Two rollers, 1,020 mm apart, carry and drive a flat-backed PVC conveyor belt 200 mm wide that lifts small plastic parts. Each sits on a plain Ø20 mm shaft between side plates 214 mm apart. The heads of the bearings' M10 bolts stand up to 5.5 mm proud inside the plates, 45 mm from the shaft's axis, where the belt's edges pass them. The driven shaft turns at 23.3 rpm with 12 N m, 20 N m at peak, and the belt should run at about 0.1 m/s. The belt has no guide rib and must not wander into the plates or the bolt heads. Eighty rollers a year, in a dry hall.

Speed sets the diameter: at 23.3 rpm an Ø80 roller gives π × 0.08 × 23.3 / 60 = 0.098 m/s. The face is 200 mm long, which leaves 7 mm to each side plate but only 7 − 5.5 = 1.5 mm to the highest bolt heads. A belt of 200 mm has no more room than that, which is too little when only a crown centres it. The belt's designer is therefore asked to bring it down to 194 mm, cleats included, which leaves it 10 − 5.5 = 4.5 mm at the heads. The face stays at 200 mm, so that it reaches 3 mm past the belt on each side and still carries the edges when the belt wanders a little. The roller itself is fixed on its shaft, and 1.5 mm is enough for it.

With no guide rib, the roller has to centre the belt itself. The middle 100 mm is cylindrical, and each outer 50 mm tapers by 0.5 mm in radius.

It is turned from solid aluminium bar and reamed for the shaft. A tube with welded ends would save some of its 2.5 kg, but needs welding and truing for a roller that turns this slowly.

Two M8 set screws, 60 mm either side of the middle, hold it to the plain shaft. At peak they share 20 / 0.010 = 2,000 N, or 1,000 N each. A 20 mm screw on the shaft ends 10 mm below the roller's face, clear of the belt.

The part in FreeCAD (millimetres):

```python
"""Belt roller."""

import FreeCAD as App
import Part
from FreeCAD import Vector

ROLLER_D = 80
SHAFT_D = 20
BELT_W = 194
FACE_W = BELT_W + 6  # reaches 3 past each edge of the belt
RIGHT = Vector(1, 0, 0)
UP = Vector(0, 0, 1)
SIDES = (-1, 1)


def bore(shape, d, starts, way, depth):
    return shape.cut([Part.makeCylinder(d / 2, depth, Vector(*start), way) for start in starts])


def turned(profile):
    """Revolves a half section (radius, z) about Z."""
    points = [Vector(r, 0, z) for r, z in profile]
    face = Part.Face(Part.makePolygon(points + points[:1]))
    return face.revolve(Vector(0, 0, 0), UP, 360)


def roller_outline():
    half, r = FACE_W / 2, ROLLER_D / 2
    return [(r - 0.5, -half), (r, -half / 2), (r, half / 2), (r - 0.5, half)]  # crowned


def make_belt_roller():
    roller = turned([(SHAFT_D / 2, -FACE_W / 2), *roller_outline(), (SHAFT_D / 2, FACE_W / 2)])
    return bore(roller, 8, [(0, 0, s * 60) for s in SIDES], RIGHT, ROLLER_D)


result = make_belt_roller()
Part.show(result)
```
